Behind a servo motor's stator, this housing carries the rear bearing, position encoder and two connectors. Datum: front joint face and shaft axis; x right, y up from the front.

- Motor body: 89.4 mm square, bore 78 mm; M4 x 12 screws at (±39.5, 23), (±23, -39.5).
- Mounting bolts in the motor's front flange, at (±35.4, ±35.4), reached past this housing's corners.
- Bearing 12 x 32 x 10, from the joint to 10 mm ahead: 345 N radial, free to slide, must not creep round. A wave spring needs 1.3 mm behind it.
- Winding potted from 7.6 mm ahead, open inside 42 mm diameter as far as 12.1 mm ahead, then 38 mm.
- Two sockets, 16.4 and 7.4 mm long, at radius 28, 105 and 75 degrees from x, reach 5.4 mm behind.
- Encoder 50 mm across, from 10.7 to 37.7 mm behind; its M3 tether screws at (±29, 0), 7 mm behind.
- Connectors 28 mm square on top, 44.7 mm up, at x ±16, 18 mm behind; M3 screws on 22.6 mm squares.
- Earth screw M3.
- Rear cover with O-ring; 10,000 a year.

Openings from three directions and many bosses call for a die casting, here in A380, with the fits turned and the threads tapped afterwards.

A 3.5 mm wall divides it. Ahead of the wall, a ribbed hub 39.5 mm across enters the 42 mm opening in the potting and holds the bearing. The seat has 0.02 mm of play so that the bearing slides, and a groove for an O-ring that stops the ring from creeping. The seat runs 1.3 mm deeper for the spring.

Behind the wall is a cavity of about 71 mm for the encoder. A curved window, 10.4 mm wide, lets both sockets through. Three bosses are spot-faced 7 mm behind the joint: two set the tether's height and the third gives the earth screw bare metal.

The corners are set back for the mounting bolts, M6. The top block reaches 32.4 mm out, which leaves 3 mm to the axes of the upper two: a long 5 mm hex key, 2.9 mm from axis to corner, only just passes, so use one with a ball end and lean it outward. A socket wrench does not pass there.

The top block is flat for the connector gaskets. Under each connector a cross-shaped opening passes the leads while leaving metal for the four screws. The rear face has a 73 mm seat with a rebate for the cover's O-ring. The side walls taper for release.

CAD program (CadQuery, mm):

```python
"""Rear housing."""

from math import cos, hypot, radians, sin, tan
import cadquery as cq

FRAME = 89.4
HALF = FRAME / 2
STOCK = 0.4  # left on those faces of a casting that are machined
LEAD_IN = 0.5
DRAFT_DEEP = 2
DRAFT_IN = 3
WEB_T, WEB_RIB_T, SPIGOT_H, SPIGOT_BORE, CAST_R = 3.5, 3.1, 6, 71, 0.7
GROOVE_W = 2
GROOVE_DEPTH = 1.15
GROOVE_FROM = 2
HOUSING_END_AT = -85
FLUTE_IN, RIB_OUT = 14.5, 28  # across a side, from its middle
RECESS_R, EDGE_R = 6, 0.8
TIE_OUT, TIE_ACROSS = 39.5, 23
REAR_TIES = [(-TIE_OUT, TIE_ACROSS), (TIE_OUT, TIE_ACROSS), (TIE_ACROSS, -TIE_OUT), (-TIE_ACROSS, -TIE_OUT)]
STATOR_BORE = 78
SPIGOT_PLAY = 0.04
TAP_DRILL = {2.5: 2.05, 3: 2.5, 4: 3.3, 5: 4.2}
CLEARANCE = {2.5: 2.9, 3: 3.4, 4: 4.5}
REAR_L, REAR_PLATE_T, REAR_ROOT_R, BLOCK_EDGE_R = 35.5, 3.6, 1.2, 1.5
REAR_SIDE, REAR_LEDGE, REAR_RIB = (43.8, 41.6), (18.3, 17), (27.8, 26.4)  # behind the plate, and at the cover
REAR_BARREL_R, BLOCK_HALF = (41.3, 40.7), (32.4, 31.7)
VEE_BOTTOM, VEE_FLANKS = (42.1, 41.7), (1.8, 1.3)  # the flutes run out toward the cover; flanks in mm a mm of depth
FLOOR_Z, CAVITY_R = -4.5, (35.5, 36.2)  # encoder cavity
COVER_SEAT_D, COVER_SEAT_DEPTH, COVER_RING_D = 73, 4.5, 77.6
REAR_HUB_H, REAR_HUB_D, REAR_SHOULDER_D = 11, 39.5, 22
REAR_RIB_ANGLES = (40, 140, 220, 270, 320)
WINDOW_R, WINDOW_W, WINDOW_ANGLES = 28, 10.4, (72, 118)  # the stator's two sockets stand in it
BOSS_R, BOSS_D, BOSS_Z, SPOT_FACE_D = 29, 8, -7, 9.525  # for the tether and the earth lug
TETHER_ANGLES, EARTH_ANGLE = (0, 180), 150
LEAD_WAY, LEAD_WAY_DEPTH, PAD_THREAD, PAD_DRILLED = (24, 15.5), 26, 5.6, 6.8  # a cross between the screws of each connector
CORE_OUT, CORE_OUT_D, CORE_OUT_DEPTH = (37.9, -22.2), 6.6, 27  # in the thick lower corners
COVER_SCREWS = [(-27.5, 35), (27.5, 35), (35.5, -23), (-35.5, -23)]
COVER_PILOT_HOLE = 2.3
COVER_HOLE_DEPTH = 6.3
COVER_SEAT_EDGE = 0.3
REAR_BEARING = (12, 32, 10, 18.4)
FLOAT_PLAY = 0.02
CREEP_RING_Z, CREEP_GROOVE_D = REAR_BEARING[2] / 2, 34.5  # an O-ring in the rear seat keeps the floating ring from creeping
SPRING_ROOM = 1.3
SWIVEL_AT = -103
SWIVEL_APART = 16
BASE_HOLES = 22.6


def lean(depth, angle):
    return depth * tan(radians(angle))


def polar(r, angle):
    return r * cos(radians(angle)), r * sin(radians(angle))


def near(places, distance):
    """Picks the edges centred within that distance of one of the places."""
    return lambda edge: any((edge.Center() - cq.Vector(*place)).Length < distance for place in places)


def polygon(points):
    return cq.Sketch().face(cq.Wire.makePolygon([cq.Vector(*p) for p in points], close=True))


def turned(points, radii=None):
    """A closed (r, z) outline revolved about Z; radii rounds the corners of those numbers."""
    section = polygon(points)
    for corner, radius in (radii or {}).items():
        at_corner = cq.selectors.NearestToPointSelector((*points[corner], 0))
        section = section.vertices(at_corner).fillet(radius).reset()
    return cq.Workplane("XZ").placeSketch(section).revolve(360, (0, 0, 0), (0, 1, 0))


def lofted(*sections):
    return cq.Workplane("XY").placeSketch(*sections).loft()


def pad(z, x0, x1, y0, y1, radius):
    """A rounded rectangle at height z, to loft through."""
    middle = cq.Location(((x0 + x1) / 2, (y0 + y1) / 2, z))
    return cq.Sketch().rect(x1 - x0, y1 - y0).vertices().fillet(radius).reset().moved(middle)


def tapped_hole(d, thread, drilled):
    """A blind tapped hole that goes down from z = 0, with its drill's point."""
    r = TAP_DRILL[d] / 2
    return turned([(0, 0), (d / 2, 0), (d / 2, -thread), (r, -thread), (r, -drilled), (0, -drilled - lean(r, 20))])


def cross(half, rib):
    corners = [(half, rib), (rib, rib), (rib, half)]
    return polygon([(x * c - y * s, x * s + y * c) for c, s in ((1, 0), (0, 1), (-1, 0), (0, -1)) for x, y in corners])


def cross_outline(half, rib, z):
    """The body's square, with its corners recessed for the mounting bolts."""
    return (
        cross(half, rib)
        .vertices("not(<X or >X or <Y or >Y)").fillet(RECESS_R).reset()
        .vertices("<X or >X or <Y or >Y").chamfer(EDGE_R / 2).reset()
        .moved(cq.Location((0, 0, z)))
    )


def spigot_cut(bore):
    """What the lathe takes off a casting to leave a joint face, a spigot for that bore and its O-ring groove."""
    r, root = (bore - SPIGOT_PLAY) / 2, bore / 2 - GROOVE_DEPTH
    return turned([
        (FRAME, 0), (r, 0), (r, GROOVE_FROM), (root, GROOVE_FROM), (root, GROOVE_FROM + GROOVE_W), (r, GROOVE_FROM + GROOVE_W),
        (r, SPIGOT_H - LEAD_IN), (r - LEAD_IN - 1, SPIGOT_H + 1), (FRAME, SPIGOT_H + 1)])


def vee_outline(z, bottom):
    """One flute of the rear housing, on its +X side."""
    depth = HALF + 1 - bottom
    points = [(bottom, FLUTE_IN), (HALF + 1, FLUTE_IN - depth * VEE_FLANKS[0]), (HALF + 1, FLUTE_IN + depth * VEE_FLANKS[1])]
    return polygon(points).moved(cq.Location((0, 0, z)))


SWIVELS = [(side * SWIVEL_APART, SWIVEL_AT - HOUSING_END_AT) for side in (-1, 1)]  # x and z on the rear housing
PAD_SCREWS = [(x + i * BASE_HOLES / 2, z + k * BASE_HOLES / 2) for x, z in SWIVELS for i in (-1, 1) for k in (-1, 1)]
BOSSES = [polar(BOSS_R, angle) for angle in (*TETHER_ANGLES, EARTH_ANGLE)]


def lead_way_outline(depth):
    """The cross of a lead way at that depth, drawn in by the draft."""
    inset = lean(depth, DRAFT_DEEP)
    return (
        cross(LEAD_WAY[0] / 2 - inset, LEAD_WAY[1] / 2 - inset)
        .vertices("not(<X or >X or <Y or >Y)").fillet(1.8 + inset).reset()
        .vertices("<X or >X or <Y or >Y").fillet(1.8 - inset).reset()
        .moved(cq.Location((0, 0, depth)))
    )


def lead_way():
    """An opening from the connector pad down into the encoder cavity."""
    return (
        cq.Workplane("XZ", origin=(0, HALF + STOCK, 0))
        .placeSketch(lead_way_outline(0), lead_way_outline(LEAD_WAY_DEPTH))
        .loft()
    )


def core_outs():
    return (
        cq.Workplane("XY", origin=(0, 0, STOCK))
        .pushPoints([CORE_OUT, (-CORE_OUT[0], CORE_OUT[1])])
        .circle(CORE_OUT_D / 2)
        .extrude(-STOCK - CORE_OUT_DEPTH, taper=DRAFT_DEEP)
        .faces("<Z").edges().fillet(CAST_R)
    )


def window_outline(z, width):
    """A slot along an arc about Z, at height z."""
    start, end = WINDOW_ANGLES
    middle = (start + end) / 2
    inner, outer = WINDOW_R - width / 2, WINDOW_R + width / 2
    outline = (
        cq.Workplane("XY")
        .moveTo(*polar(outer, start))
        .threePointArc(polar(outer, middle), polar(outer, end))
        .tangentArcPoint(polar(inner, end), relative=False)
        .threePointArc(polar(inner, middle), polar(inner, start))
        .tangentArcPoint(polar(outer, start), relative=False)
        .close()
    )
    return cq.Sketch().face(outline.val()).moved(cq.Location((0, 0, z)))


def rear_housing_casting():
    ends = (-REAR_PLATE_T, -REAR_L - STOCK)
    web, seat_r, hub_r = FLOOR_Z + WEB_T, REAR_BEARING[1] / 2 - STOCK, REAR_HUB_D / 2
    ring_r, spigot_r = SPIGOT_BORE / 2, STATOR_BORE / 2 + STOCK

    casting = (
        lofted(cross_outline(HALF, RIB_OUT, STOCK), cross_outline(REAR_SIDE[0], REAR_RIB[0], ends[0]))
        .union(turned([(0, ends[0]), (REAR_BARREL_R[0], ends[0]), (REAR_BARREL_R[1], ends[1]), (0, ends[1])]))
        # The sides and the underside, cut back where the housing screws sit
        .union(lofted(*[pad(z, -s, s, -rib, ledge, EDGE_R) for z, s, rib, ledge in zip(ends, REAR_SIDE, REAR_RIB, REAR_LEDGE)]))
        .union(lofted(*[pad(z, -ledge, ledge, -s, 0, EDGE_R) for z, s, ledge in zip(ends, REAR_SIDE, REAR_LEDGE)]))
        # Connector block
        .union(lofted(*[pad(z, -half, half, 0, HALF + STOCK, BLOCK_EDGE_R) for z, half in zip((STOCK, ends[1]), BLOCK_HALF)]))
    )
    casting = (
        casting.edges()
        .filter(lambda e: e.BoundingBox().zlen > REAR_L / 2 and hypot(e.Center().x, e.Center().y) < REAR_BARREL_R[0])
        .fillet(REAR_ROOT_R)
    )

    flute = lofted(vee_outline(STOCK, VEE_BOTTOM[0]), vee_outline(ends[1], VEE_BOTTOM[1]))
    flutes = flute.union(flute.mirror("XZ"))
    for angle in (180, 270, 360):
        casting = casting.cut(flutes.rotate((0, 0, 0), (0, 0, 1), angle))

    # Encoder cavity, and the room round the bearing hub
    casting = (
        casting
        .cut(turned([(0, FLOOR_Z), (CAVITY_R[0], FLOOR_Z), (CAVITY_R[1], ends[1]), (0, ends[1])], {1: 1.5}))
        .cut(turned([(0, STOCK), (ring_r, STOCK), (ring_r - 0.1, web), (0, web)]))
        .union(turned([
            (ring_r - 2, web), (ring_r - 2, web - 1), (spigot_r + 2, web - 1), (spigot_r + 2, STOCK), (spigot_r + 0.3, STOCK),
            (spigot_r, SPIGOT_H), (ring_r, SPIGOT_H), (ring_r - 0.4, web)], {4: CAST_R, 7: 1}))
        .union(turned([
            (0, web - 1), (hub_r + 3, web - 1), (hub_r + 3, web), (hub_r + 0.6, web),
            (hub_r, REAR_HUB_H + STOCK), (0, REAR_HUB_H + STOCK)], {3: 1.5}))
    )
    rib = (
        cq.Workplane("XY", origin=((hub_r + ring_r) / 2, 0, web))
        .rect(ring_r - hub_r + 2, WEB_RIB_T)
        .extrude(SPIGOT_H - 1 - web, taper=DRAFT_IN)
    )
    for angle in REAR_RIB_ANGLES:
        casting = casting.union(rib.rotate((0, 0, 0), (0, 0, 1), angle))
    rib_ends = [(*polar(r, angle), web + 3) for angle in REAR_RIB_ANGLES for r in (hub_r, ring_r)]
    casting = casting.edges().filter(near(rib_ends, 4)).fillet(CAST_R)
    casting = casting.cut(turned([
        (0, REAR_HUB_H + STOCK), (seat_r, REAR_HUB_H + STOCK), (seat_r - 0.6, web), (REAR_SHOULDER_D / 2 - 0.3, web),
        (REAR_SHOULDER_D / 2 - 0.6, FLOOR_Z), (0, FLOOR_Z)], {2: CAST_R}))

    # Bosses for the tether and the earth lug
    bosses = (
        cq.Workplane("XY", origin=(0, 0, FLOOR_Z))
        .pushPoints(BOSSES)
        .circle(BOSS_D / 2)
        .extrude(BOSS_Z - STOCK - FLOOR_Z, taper=2 * DRAFT_IN)
    )
    casting = casting.union(bosses).edges().filter(near([(x, y, FLOOR_Z) for x, y in BOSSES], 0.1)).fillet(CAST_R)

    # Window for the stator's sockets
    window_h = WEB_T + 1
    casting = casting.cut(lofted(
        window_outline(FLOOR_Z, WINDOW_W),
        window_outline(FLOOR_Z + window_h, WINDOW_W + 2 * lean(window_h, 2 * DRAFT_IN))))
    way = lead_way()
    for x, z in SWIVELS:
        casting = casting.cut(way.translate((x, 0, z)))
    return casting.cut(core_outs())


seat_r, shoulder_r = (REAR_BEARING[1] + FLOAT_PLAY) / 2, REAR_SHOULDER_D / 2
cover_r, ring_r, hub_r = COVER_SEAT_D / 2, COVER_RING_D / 2, REAR_HUB_D / 2 + 1

housing = (
    rear_housing_casting()
    .cut(spigot_cut(STATOR_BORE))
    # Seat of the floating bearing and its wave spring
    .cut(turned([
        (0, REAR_HUB_H + 1), (hub_r, REAR_HUB_H + 1), (hub_r, REAR_HUB_H), (seat_r + LEAD_IN, REAR_HUB_H), (seat_r, REAR_HUB_H - LEAD_IN),
        (seat_r, -SPRING_ROOM), (shoulder_r, -SPRING_ROOM), (shoulder_r, FLOOR_Z - 1), (0, FLOOR_Z - 1)]))
    .cut(cq.Workplane("XY", origin=(0, 0, CREEP_RING_Z - GROOVE_W / 2)).circle(CREEP_GROOVE_D / 2).extrude(GROOVE_W))
    # Face, O-ring rebate and seat for the cover
    .cut(turned([(x, z - REAR_L) for x, z in [
        (0, -1), (FRAME, -1), (FRAME, 0), (ring_r, 0), (ring_r, GROOVE_DEPTH), (cover_r + COVER_SEAT_EDGE, GROOVE_DEPTH),
        (cover_r, GROOVE_DEPTH + COVER_SEAT_EDGE), (cover_r, COVER_SEAT_DEPTH), (cover_r - 1, COVER_SEAT_DEPTH + 1), (0, COVER_SEAT_DEPTH + 1)]]))
    # Connector pad
    .cut(cq.Workplane("XY", origin=(0, HALF, -REAR_L / 2)).box(FRAME, 2, REAR_L + 2, centered=(True, False, True)))
)
pad_hole = tapped_hole(3, PAD_THREAD, PAD_DRILLED).rotate((0, 0, 0), (1, 0, 0), -90)
for x, z in PAD_SCREWS:
    housing = housing.cut(pad_hole.translate((x, HALF, z)))

housing = (
    housing
    .cut(cq.Workplane("XY").pushPoints(REAR_TIES).circle(CLEARANCE[4] / 2).extrude(2 * REAR_L, both=True))
    # The bosses are spot-faced: to height for the tether, and to bare metal for the earth lug
    .cut(cq.Workplane("XY", origin=(0, 0, BOSS_Z)).pushPoints(BOSSES).circle(SPOT_FACE_D / 2).extrude(-2 * STOCK))
    .cut(cq.Workplane("XY").pushPoints(BOSSES).circle(3 / 2).extrude(2 * REAR_L, both=True))
    .cut(cq.Workplane("XY", origin=(0, 0, -REAR_L)).pushPoints(COVER_SCREWS).circle(COVER_PILOT_HOLE / 2).extrude(COVER_HOLE_DEPTH))
)

result = housing
```
